Each side of a small tracked robot needs an upright board that holds its gearmotor, idler axle and two brackets. Left and right sides are needed in equal numbers. Positions: x along the travel from mid-length, y above the floor.
- Gearmotor on the inner face, output at (-57, 28.1). Two 3.5 mm screws from outside at (-36.7, 28.1 ±8.75). A locating peg, 4 mm across and 1.8 mm high, at (-45.75, 28.1).
- A hub of 10.3 mm turns round the output and reaches 1.5 mm into the board.
- M4 idler axle at (42.8, 28.1), clamped between 12 mm washers and adjustable by 1 mm each way along x.
- Brackets: M3 screws at (±49, 47), 10 mm washers.
- Loads: 0.23 N m from a jammed motor; 18.6 N on the idler in the same jam, 28.5 mm outboard of the board.
- Nothing below y = 12 or above y = 60; length up to 155 mm.
- 40,000 a year, dry indoor use.

All the interfaces are holes square to one flat board, so a laser-cut outline in 3 mm plywood does the whole job. With no front or back, one shape serves both sides.

The peg sits in a 4.3 mm hole and stays inside the thickness. A jam's torque puts 230 / 17.5 ≈ 13 N on each motor screw, which presses on the wood at 13 / (3.5 × 3) ≈ 1.2 MPa. The idler's pull bends the board by 18.6 × 30 = 558 N mm, or about 11 MPa beside the slot. The hub turns in a 12 mm hole with 0.8 mm round it. The axle's slot is 4.2 mm wide with 2 mm of travel.

The lower edge is at 14 mm, above the clearance line. The upper edge is at 52.5 mm, so that the bracket screws' washers lie wholly on the wood. The board is 137 mm long, which leaves 5.5 mm of wood beyond the hub's hole.

The model, in FreeCAD:

```python
"""Side plate. Drawn flat: x runs along the travel from mid-length, y is the height over the floor."""

import FreeCAD as App
import Part
from FreeCAD import Vector

AXLE_HOLE = 4.2
AXLE_Z, SPROCKET_Y, WHEELBASE = 28.1, -57, 99.8
IDLER_Y = SPROCKET_Y + WHEELBASE
BOARD, BOARD_LENGTH, BOARD_CORNER = 3, 137, 1.5
DECK_TOP = 66
PLATE_BOTTOM = 14
PLATE_TOP = 52.5
BRACKET_Y = 49
BRACKET_REACH = 16
DECK_UNDER = DECK_TOP - BOARD
SIDE_SCREW_Z = DECK_UNDER - BRACKET_REACH
M3_HOLE = 3.2
COUPLING_CLEARANCE = 12  # the coupling's nose turns inside the side plate
MOTOR_SCREW_HOLE = 3.7
AXLE_SLOT = 2  # sets the track's sag, and takes up 2 mm of the loop's length each way
MOUNTS = [(20.3, y) for y in (-8.75, 8.75)]
PEG_D = 4
MODULE = 0.5
STAGES = ((9, 36, 0.3), (18, 27, 0.2), (13, 32, 0.2))  # driving teeth, driven teeth, shift; 48:1 with the crown
GEAR_CENTRES = MODULE * (STAGES[0][0] + STAGES[0][1]) / 2


def hole(x, y, radius):
    return Part.makeCylinder(radius, BOARD + 2, Vector(x, y, -1))


def slot(x, y, length, width):
    a, r = length / 2, width / 2
    outline = Part.Wire([
        Part.LineSegment(Vector(-a, -r, 0), Vector(a, -r, 0)).toShape(),
        Part.Arc(Vector(a, -r, 0), Vector(a + r, 0, 0), Vector(a, r, 0)).toShape(),
        Part.LineSegment(Vector(a, r, 0), Vector(-a, r, 0)).toShape(),
        Part.Arc(Vector(-a, r, 0), Vector(-a - r, 0, 0), Vector(-a, -r, 0)).toShape(),
    ])
    return Part.Face(outline).extrude(Vector(0, 0, BOARD + 2)).translated(Vector(x, y, -1))


plate = Part.makeBox(BOARD_LENGTH, PLATE_TOP - PLATE_BOTTOM, BOARD, Vector(-BOARD_LENGTH / 2, PLATE_BOTTOM, 0))
plate = plate.makeFillet(BOARD_CORNER, [e for e in plate.Edges if e.BoundBox.ZLength > BOARD / 2])

cuts = [hole(x, SIDE_SCREW_Z, M3_HOLE / 2) for x in (-BRACKET_Y, BRACKET_Y)]
cuts.append(hole(SPROCKET_Y, AXLE_Z, COUPLING_CLEARANCE / 2))
cuts += [hole(SPROCKET_Y + x, AXLE_Z + y, MOTOR_SCREW_HOLE / 2) for x, y in MOUNTS]
cuts.append(hole(SPROCKET_Y + GEAR_CENTRES, AXLE_Z, PEG_D / 2 + 0.15))
cuts.append(slot(IDLER_Y, AXLE_Z, AXLE_SLOT, AXLE_HOLE))

result = plate.cut(cuts)
Part.show(result)
```
